Inside the rear half of a medium-voltage cabinet, three horizontal rails on each side wall carry the busbar supports and the cable clamp. Positions count from the rear face (y), the centreline (x) and the ground (z).

- Each rail spans from a corner post, ending at y = 60, to a middle post, starting at y = 807. The side sheet lies against its outside at x = 454.
- The two upper pairs each carry a cross rail, 76 mm high and reaching from y = 570 to 608, whose ends lie at x = ±444. Seats: z = 1,522 and 1,962.
- The lowest pair carries the clamp at z = 1,128, by M8 bolts from above at x = ±430, y = 377 and 417.
- Live bars reach x = ±225; earthed metal stays 75 mm away.
- A 65 kA fault pushes a bar sideways with 4.2 kN/m. With 0.52 m of bar acting on one cross rail, that is 2.2 kN; assume one side rail takes it all.
- 1,800 a year, six per cabinet.

Each rail needs a flat back against the side sheet and a ledge on top. A channel with its web upright and its legs pointing inward has both. I fold it from 4.76 mm steel, 76 mm high and 38 mm deep, and cut it 747 mm long to fit between the posts. The upper leg gives each end of a cross rail 28 mm to stand on and be welded to.

The sideways fault force bends the channel in its weaker direction. As a simple beam it sees 2.2 x 0.529 x 0.218 / 0.747 = 0.34 kN m. With a section modulus of about 3,300 mm³ that is 103 MPa, which S235 bears.

Two 10.5 mm holes centre weld nuts for the clamp's M8 bolts. They go through both legs, so the same rail turned over about its length fits the opposite wall. At 1,800 a year, one part for all six places is worth a few unused holes.

The model, in CadQuery:

```python
"""Side rail, drawn lying down with its toes below it.

X runs along the cabinet's y, from the rail's middle at y = 433.5.
Z points outward through the side wall, from the back of the web at 454 from the centreline.
"""

import cadquery as cq

LEAF = 0.76
THIN = 1.52
STRIP = 1.9
SHEET = 3.04
PLATE = 4.76
BAR = 6.35
BEND_R = {LEAF: 1.6, THIN: 1.6, STRIP: 2, SHEET: 3.2, PLATE: 5, BAR: 8}
NUT_HOLE = {5: 7, 6: 8, 8: 10.5}  # centres a DIN 929 weld nut
HALF = 457
INSIDE = HALF - SHEET
CHANNEL_W, CHANNEL_H = 76, 38
POST_LEG = 57
SEAM_Y = 914
SHIM_T = 4
MID_W = 98
MID_FACE = SEAM_Y - SHIM_T / 2 - SHEET - SHIM_T
MID_Y = MID_FACE - MID_W / 2
POST_H = 152
REAR_RAIL_Y = 570
LINE_Y = REAR_RAIL_Y - POST_H
SIDE_RAIL_Y0, SIDE_RAIL_Y1 = SHEET + POST_LEG, MID_Y - MID_W / 2
SIDE_RAIL_Y = (SIDE_RAIL_Y0 + SIDE_RAIL_Y1) / 2
CABLE_OUT = 15
SUPPORT_Y = LINE_Y - BAR - CABLE_OUT
SUPPORT_W = 40
SUPPORT_BOLT_X = 430


def rail(length):
    """Formed channel with its web on z = 0 and its toes down."""
    toes = cq.Workplane("XY", origin=(0, 0, -CHANNEL_H))
    outside = (
        toes.box(length, CHANNEL_W, CHANNEL_H, centered=(True, True, False))
        .edges("|X and >Z")
        .fillet(BEND_R[PLATE] + PLATE)
    )
    inside = (
        toes.box(length, CHANNEL_W - 2 * PLATE, CHANNEL_H - PLATE, centered=(True, True, False))
        .edges("|X and >Z")
        .fillet(BEND_R[PLATE])
    )
    return outside.cut(inside)


length = SIDE_RAIL_Y1 - SIDE_RAIL_Y0
support_x = SUPPORT_Y - SIDE_RAIL_Y
support_z = SUPPORT_BOLT_X - INSIDE

support_holes = (
    cq.Workplane("XZ")
    .pushPoints([(support_x + side * SUPPORT_W / 2, support_z) for side in (-1, 1)])
    .circle(NUT_HOLE[8] / 2)
    .extrude(CHANNEL_W, both=True)
)

result = rail(length).cut(support_holes)
```
